This part is the body's half of a joint where a quadcopter's arm is bolted on, and taken off again for every journey. From the centre of its outer face, looking outward, the arm brings a spigot 20.9 mm in diameter and 3 mm long, M5 screws at 11.5 mm right, 18 mm down and 11.5 mm left, 18 mm up, which reach 8 mm in, and a 3 mm dowel at 11.5 mm left, 18 mm down, which stays in this part; behind, a 25 mm tube with a 22 mm bore ends 2 mm short of the face, and body plates lie 25 mm above and below with M3 screws 17.5 mm to each side, 4 mm behind the face. Landing bends the joint with 59 N m, three 3.4 mm wires pass through its middle, and 120 are needed a year.

Repeated unbolting decides the threads. An M5 thread cut in aluminium wears, so the two screw holes get a larger thread, 6 mm across, for steel wire inserts. The block is 8 mm thick, which holds a 7.5 mm insert over its whole length.

It is milled from 7075-T6, 42 mm wide and 50 mm high to fill the space between the plates. From behind, a 25.2 mm seat, 6 mm deep, takes the tube with room for epoxy and ends on a 2 mm shoulder, which sets the tube's place. Through the shoulder a 21 mm bore centres the spigot with 0.05 mm a side and lets the wires pass. Its mouth is chamfered so that the spigot finds its way in.

The dowel's hole is 2.98 mm, a press fit, so the pin stays when the arm comes off. M3 threads in top and bottom take the plates' screws.

The part in build123d (millimetres):

```python
"""Hinge block B."""

from build123d import *

UP = (Align.CENTER, Align.CENTER, Align.MIN)
DOWN = (Align.CENTER, Align.CENTER, Align.MAX)
PITCH = {2.5: 0.45, 3: 0.5, 4: 0.7, 5: 0.8}  # ISO metric coarse
LEAD_IN = 0.4
TUBE_D = 25
TUBE_SEAT = TUBE_D + 0.2  # 0.1 a side for epoxy
GAP = 50
BLOCK_W = 42
HINGE_T = 8
BLOCK_SCREW_Y = 17.5
END_TAP, END_DRILL = 6.5, 8  # M3 in top and bottom: depth of the thread and of the drill
SHOULDER, SHOULDER_BORE = 2, 21  # the tube stops on it
LOCK_Y, LOCK_Z = 11.5, 18
INSERT_D = 6
DOWEL_D = 3
DOWEL_SEAT = DOWEL_D - 0.02


def lock_places(hand):
    """Across and height of the lower and the upper lock screw."""
    return [(hand * LOCK_Y, -LOCK_Z), (-hand * LOCK_Y, LOCK_Z)]


def dowel_place(hand):
    """Across and height: beside the lower lock screw."""
    return -hand * LOCK_Y, -LOCK_Z


def block_taps(x):
    """Mouth and way of the four M3 holes in a block's top and bottom."""
    return [((x, side * BLOCK_SCREW_Y, end * GAP / 2), (0, 0, -end)) for side in (-1, 1) for end in (-1, 1)]


def tapped(holes, size, tap, drill):
    """Blind threads, each given by its mouth and its way, with the drilled core beyond."""
    with BuildPart() as cores:
        with Locations(*(Plane(at, z_dir=way).location for at, way in holes)):
            Cylinder(size / 2, tap, align=UP)
            Cylinder((size - PITCH[size]) / 2, drill, align=UP)
    return cores.part


def tube_seat(x, way, depth):
    """A tube's seat with its lead-in, from the face at x."""
    r = TUBE_SEAT / 2
    with BuildPart() as seat:
        with BuildSketch():
            with BuildLine():
                Polyline((x, 0), (x, r + LEAD_IN), (x + way * LEAD_IN, r), (x + way * depth, r), (x + way * depth, 0), close=True)
            make_face()
        revolve(axis=Axis.X)
    return seat.part


hand = -1

seat, taps = tube_seat(-HINGE_T, 1, HINGE_T - SHOULDER), tapped(block_taps(-HINGE_T / 2), 3, END_TAP, END_DRILL)
with BuildPart() as block:
    Box(HINGE_T, BLOCK_W, GAP, align=(Align.MAX, Align.CENTER, Align.CENTER))
    with Locations(Plane.YZ):
        Hole(SHOULDER_BORE / 2)
        Cone(SHOULDER_BORE / 2 - LEAD_IN, SHOULDER_BORE / 2 + LEAD_IN, 2 * LEAD_IN, align=DOWN, mode=Mode.SUBTRACT)
        with Locations(*lock_places(hand)):
            Hole(INSERT_D / 2)  # tapped for the inserts
        with Locations(dowel_place(hand)):
            Hole(DOWEL_SEAT / 2)
    add([seat, taps], mode=Mode.SUBTRACT)

result = block.part
```
